On a painting robot's elbow a box holds the electric air valves and the paint regulator. Vapour must not reach the valves. They bleed clean air, which should sweep the paint side and escape with any leak, however the arm tilts.

Datum: middle of the back face; u lengthwise, v across, w toward the lid, mm. The arm tilts the box about w only, so the back always stands upright.

- Bracket: M5 at u −39, −15; v −56, −24; its plate covers the back over u −52 to −2, v −71 to −12.
- Valves: 56 × 66, 62 high, centred u −70, v 33; M4 at u −93, v 13, 53; exhaust M10 through the back at −66, 33.
- Regulator: 58 × 55, 66 high, centred −69, −41; M4 at u −93, v −53, −29. Its body stands on the floor over u −87 to −45, and a foot 36 wide reaches out to u −98.
- Rubber seal for the valves' lines, 8 thick: u 12 to 20, v 2 to 61, w 16 to 80. A 4 mm hole in it at v 33, w 72 lets the bleed air through to the paint side.
- M32 × 1.5 glands: supply at the +u end, w 42; outlet through the back at 72, 32.
- Flat lid: M4 at u −99, 0, 99; v ±70.

Every kilogram loads the shoulder. 200 a year.

The box needs two rooms, bosses and threaded walls, and has to be light. An A356 sand casting gives all of it in one piece, drawn open side up so that no core is needed. Welded sheet would need its partition sealed along every seam.

- **Size.** 218 × 160 × 80 mm. The 66 mm high regulator on a 7 mm back leaves 7 mm under the lid. The side walls average 6 mm, and 8 mm at the end where the supply enters.
- **Partition.** An L-shaped wall closes off the valves' corner, 8 mm thick where the lines cross and 4 mm along the regulator, measured at the lid; draft thickens it below.
- **Seal notch.** It widens toward the lid, so a lid that presses on the rubber wedges it tight round the lines. The seal as given ends flush with the rim and would get no squeeze, so its designer is asked to cut it 2 mm higher, to w 82.
- **Drains.** Five 6 mm holes lie round the edge of the paint side's floor, and the bleed air leaves there and by ten notches in the rim. The holes alone wouldn't let a leak out at every tilt. On the −v side, between the −u corner and the middle boss, the regulator and the bracket leave no room for one, so with that side down up to 10 mm of paint or solvent, about 40 ml, would stand below the regulator. Even an open hole leaves 5 to 6 mm, because its edge lies 3 to 4 mm off the wall, and the walls lean out another 2 mm toward the lid. So the notches go right through the wall at the lid, 6 mm wide and 4 mm deep: at u −89, −14, 14 and 89 on the −v side, u 24 and 89 on the +v side, v −60 and −12 at the −u end, and v ±60 at the +u end. Each starts about 1 mm from a screw boss or the partition, so little more than that stands in any corner. Those at u 24 and v −12 cut through the rounded corners close beside the partition, because a leak lies on it when the +v side or the −u end is down.
- **Threads.** Lid screws go into cast corner and side bosses. Back and rim are milled. The exhaust has its own 11 mm hole, so it blows outside.

The model, in build123d:

```python
"""Valve box."""

import math
from dataclasses import dataclass
from build123d import *

UP = (0, 0, 1)
DOWN = (0, 0, -1)
LEFT = (0, -1, 0)
RIGHT = (0, 1, 0)
BACK = (1, 0, 0)


def on(x, y, z, way):
    """The plane through a point that looks one way. Its x is the frame's x, or the frame's y if it looks along x."""
    return Plane((x, y, z), x_dir=RIGHT if way[0] else BACK, z_dir=way)


DRAFT = math.tan(math.radians(1.5))
LEAD_IN, OVERRUN = 0.5, 1.5
REAMING = 0.2
PITCH = {3: 0.5, 4: 0.7, 5: 0.8, 6: 1, 8: 1.25, 10: 1.5, 12: 1.75, 16: 2}
CLEARANCE = {3: 3.4, 4: 4.5, 5: 5.5, 6: 6.6, 8: 9, 10: 11, 12: 13.5, 16: 18}
COUNTERBORE = {3: 6.5, 4: 8, 5: 10, 6: 11, 8: 15, 10: 18, 12: 20, 16: 30}
WASHERS = {8: (8.4, 18, 3), 10: (10.5, 20, 2)}  # bore, outside, thickness


def grid_of(us, vs):
    return [(u, v) for u in us for v in vs]


def oblong(u0, u1, v0, v1, r, r_high=None):
    return [(u0, v0, r), (u1, v0, r), (u1, v1, r_high or r), (u0, v1, r_high or r)]


def flipped(corners):
    return [(u, -v, r) for u, v, r in reversed(corners)]


def corner_arcs(corners, inset=0):
    """Start, middle and end of the arc at each corner (u, v, radius) of an anticlockwise outline that is moved in by inset."""
    arcs = []
    for k, (u, v, r) in enumerate(corners):
        here = Vector(u, v)
        a = (Vector(corners[k - 1][:2]) - here).normalized()
        b = (Vector(corners[(k + 1) % len(corners)][:2]) - here).normalized()
        convex = 1 if a.cross(b).Z < 0 else -1
        half, middle = math.acos(a.dot(b)) / 2, (a + b).normalized()
        here += middle * (convex * inset / math.sin(half))
        r = max(r - convex * inset, 1) if r else 0
        arcs.append((here + a * (r / math.tan(half)), here + middle * (r / math.sin(half) - r), here + b * (r / math.tan(half))))
    return arcs


def outline(corners, inset=0):
    """The face inside an outline with rounded corners."""
    arcs, edges = corner_arcs(corners, inset), []
    for k, (start, middle, end) in enumerate(arcs):
        edges.append(Edge.make_line(arcs[k - 1][2], start))
        if start != end:
            edges.append(Edge.make_three_point_arc(start, middle, end))
    return Face(Wire(edges))


def drafted(plane, corners, up, down=0, edge=0, inset=0):
    """A cast block: the outline drawn up and down from its plane with draft, its far edges rounded."""
    heights = [-down, 0, up] if down else [0, up]
    block = Solid.make_loft([plane.offset(h) * outline(corners, inset + abs(h) * DRAFT).outer_wire() for h in heights], ruled=True)
    ends = block.faces().sort_by(Axis(plane.origin, plane.z_dir))
    return block.fillet(edge, ends[-1].edges() + (ends[0].edges() if down else [])) if edge else block


def prism(plane, corners, height, inset=0):
    return Solid.extrude(plane * outline(corners, inset), plane.z_dir * height)


def rod(plane, d, height):
    return Solid.make_cylinder(d / 2, height, plane)


def half_section(profile):
    """The sketch of a round piece, from corners (diameter, z) or (diameter, z, radius)."""
    return Plane.XZ * outline([(p[0] / 2, p[1], p[2] if len(p) > 2 else 0) for p in profile])


def spun(plane, profile):
    return plane * Solid.revolve(half_section(profile), 360, Axis.Z)


@dataclass
class Seat:
    """A round recess or face. Its floor lies on the plane; open_d is cast already; a fitting bore has its mouth at height fit."""

    plane: Plane
    d: float
    height: float
    open_d: float = 0
    fit: float = 0

    def cutter(self):
        wall = [(self.d, self.fit - LEAD_IN), (self.d + 2 * LEAD_IN + 0.2, self.fit + 0.1), (0, self.fit + 0.1)] if self.fit else [(self.d, self.height + OVERRUN), (0, self.height + OVERRUN)]
        return spun(self.plane, [(0, 0), (self.d, 0), *wall])


@dataclass
class Flat:
    """An oblong recess or face, its floor on the plane and centred on it. With fit, it is a slot whose width is H7."""

    plane: Plane
    length: float
    width: float
    height: float
    corner: float = 25
    fit: bool = False

    def cutter(self):
        return prism(self.plane, oblong(-self.length / 2, self.length / 2, -self.width / 2, self.width / 2, self.corner), self.height + OVERRUN)


@dataclass
class Undercut:
    """A round recess under the plane, which a disc cutter enters against the plane's x."""

    plane: Plane
    d: float
    height: float

    def cutter(self):
        return rod(self.plane.reverse(), self.d, self.height)


@dataclass
class Drill:
    """A hole that goes down from the plane; thread and reamed: how deep it is tapped or reamed."""

    plane: Plane
    d: float
    depth: float
    thread: float = 0
    pitch: float = 0
    flat: bool = False
    bored: bool = False
    reamed: float = 0

    @property
    def drill(self):
        return round(self.d - self.pitch + 0.01, 1) if self.thread else self.d - REAMING if self.reamed else self.d

    def cutter(self):
        full = self.thread or self.reamed
        sized = [(self.d, -full), (self.drill, -full)] if full else []
        point = 0 if self.flat else self.drill / 2 * math.tan(math.radians(20))
        return spun(self.plane, [(0, 0), (self.d, 0), *sized, (self.drill, -self.depth), (0, -self.depth - point)])


def tapped_hole(plane, d, thread, pitch=None):
    pitch = pitch or PITCH[d]
    return Drill(plane, d, thread + 2 * pitch, thread, pitch)


@dataclass
class Bolts:
    """A set of like screws. The plane is the face that they go into; their heads, or their washers, bear at grip above it."""

    d: int
    length: int
    plane: Plane
    spots: list
    grip: float
    kind: str = "Cap screw"
    washers: bool = False

    @property
    def head(self):
        return self.grip + (WASHERS[self.d][2] if self.washers else 0)

    def planes(self, height, seat=Plane.XY):
        """A plane on each screw's axis, in the frame of the piece that sits at seat."""
        return [Plane(seat.location.inverse() * self.plane.location * Pos(u, v, height)) for u, v in self.spots]

    def tapped(self, seat=Plane.XY, through=0):
        return [tapped_hole(p, self.d, math.ceil((through or self.length - self.head) + 2 * PITCH[self.d])) for p in self.planes(0, seat)]

    def clear(self, seat=Plane.XY, sunk=0):
        tops = self.planes(self.grip + sunk, seat)
        sinks = [Drill(p, WASHERS[self.d][1] + 1 if self.washers else COUNTERBORE[self.d], sunk, flat=True) for p in tops if sunk]
        return sinks + [Drill(p, CLEARANCE[self.d], self.grip + sunk + 0.5) for p in tops]

    def flat(self, seat):
        """The screws' places in a sheet that lies on seat."""
        return [(p.origin.X, p.origin.Y) for p in self.planes(0, seat)]


def cutters(features):
    return [feature.cutter() for feature in features]


def beside(plane, u, v, w=0):
    return Plane(plane.location * Pos(u, v, w))


BARREL_IN = -55
GLAND_THREAD = 32
BOX = on(114, BARREL_IN, 171, LEFT)
BOX_L, BOX_W, BOX_H, BOX_BACK = 218, 160, 80, 7
BOX_LID_SCREWS = Bolts(4, 10, BOX.offset(BOX_H), grid_of((-99, 0, 99), (-70, 70)), 2, "Button screw")
BOX_SCREWS = Bolts(5, 12, BOX, grid_of((-39, -15), (-56, -24)), BOX_BACK)
BOX_INLET, BOX_OUTLET = on(BOX_L / 2 - 2, 0, 42, BACK), on(72, 32, 0, DOWN)
WALL_U, WALL_V, WALL_T = 16, -6, 8
DRY_SIDE = oblong(-103, WALL_U - WALL_T / 2, WALL_V + 2, 74, 8)
WET_SIDE = [(-103, -74, 8), (101, -74, 8), (101, 74, 8), (WALL_U + WALL_T / 2, 74, 8), (WALL_U + WALL_T / 2, WALL_V - 2, 12), (-103, WALL_V - 2, 8)]
NOTCH = [(5, 16, 4), (58, 16, 4), (61, BOX_H, 0), (2, BOX_H, 0)]  # the lid wedges the wall seal into it
SEAL_SEAT = on(WALL_U - WALL_T / 2, 0, 0, BACK)
BOX_DRAINS = [(-94, -17), (84, -66), (93, -55), (93, 56), (29, 66)]
# Notches milled through the wall at the rim, close beside the bosses and the partition, let a leak out at any tilt
RIM_DRAIN_W, RIM_DRAIN_L, RIM_DRAIN_H = 6, 16, 4
RIM_DRAINS = [Flat(on(u, v, BOX_H - RIM_DRAIN_H, UP), RIM_DRAIN_W, RIM_DRAIN_L, RIM_DRAIN_H, 2.9) for u, v in ((-89, -74), (-14, -74), (14, -74), (89, -74), (24, 74), (89, 74))]
RIM_DRAINS += [Flat(on(u, v, BOX_H - RIM_DRAIN_H, UP), RIM_DRAIN_L, RIM_DRAIN_W, RIM_DRAIN_H, 2.9) for u, v in ((-103, -60), (-103, -12), (103, -60), (103, 60))]
ISLAND, REGULATOR = beside(BOX, -66, 33, BOX_BACK), beside(BOX, -66, -41, BOX_BACK)
EXHAUST = on(0, 0, -BOX_BACK, DOWN)
DEVICE_SCREWS = [Bolts(4, 10, ISLAND, [(-27, -20), (-27, 20)], 4), Bolts(4, 10, REGULATOR, [(-27, -12), (-27, 12)], 4)]
BOX_CUTS = [Flat(on(0, 0, 0, DOWN), 330, 180, 2), Flat(Plane.XY.offset(BOX_H), 330, 180, 2), *RIM_DRAINS, *BOX_LID_SCREWS.tapped(BOX), *BOX_SCREWS.clear(BOX),
            *(tapped_hole(plane.reverse(), 4, BOX_BACK + 2) for screws in DEVICE_SCREWS for plane in screws.planes(-BOX_BACK, BOX)),
            Drill(BOX_INLET.offset(2), 52, 2, flat=True), tapped_hole(BOX_INLET, GLAND_THREAD, 12, 1.5), tapped_hole(BOX_OUTLET, GLAND_THREAD, BOX_BACK + 3, 1.5),
            *(Drill(on(u, v, 0, DOWN), 6, BOX_BACK + 2) for u, v in BOX_DRAINS), Drill(Plane(BOX.location.inverse() * ISLAND.location * EXHAUST.location), CLEARANCE[10], BOX_BACK + 2)]


def valve_box_skin():
    with BuildPart() as skin:
        add(drafted(Plane.XY.offset(-2), oblong(-BOX_L / 2, BOX_L / 2, -BOX_W / 2, BOX_W / 2, 6), BOX_H + 4))
        with BuildPart(mode=Mode.SUBTRACT):
            add([drafted(on(0, 0, BOX_H + 2, DOWN), flipped(side), BOX_H + 2 - BOX_BACK, edge=3) for side in (DRY_SIDE, WET_SIDE)])
            add(prism(SEAL_SEAT.offset(-WALL_T), [*NOTCH[:3], (NOTCH[2][0] + 0.2, BOX_H + 3, 0), (NOTCH[3][0] - 0.2, BOX_H + 3, 0), NOTCH[3]], 3 * WALL_T))
            for u, v in BOX_LID_SCREWS.spots:
                add(drafted(on(1.04 * u, 1.06 * v, 0, UP), oblong(-12, 12, -12, 12, 7), BOX_H + 3), mode=Mode.SUBTRACT)
            add(drafted(Plane.XY, oblong(-4, WALL_U + 3, 62.5, 80, 1), BOX_H + 3), mode=Mode.SUBTRACT)  # joins the wall to the screw boss beside it
    return skin.part


skin = valve_box_skin()
rooms = []
features = BOX_CUTS

with BuildPart() as piece:
    add(skin)
    faces, seats, holes = (cutters(feature for feature in features if isinstance(feature, kind)) for kind in (Flat, Seat | Undercut, Drill))
    for cut in filter(None, (*rooms, *faces, seats, holes)):
        add(cut, mode=Mode.SUBTRACT)

result = piece.part
```
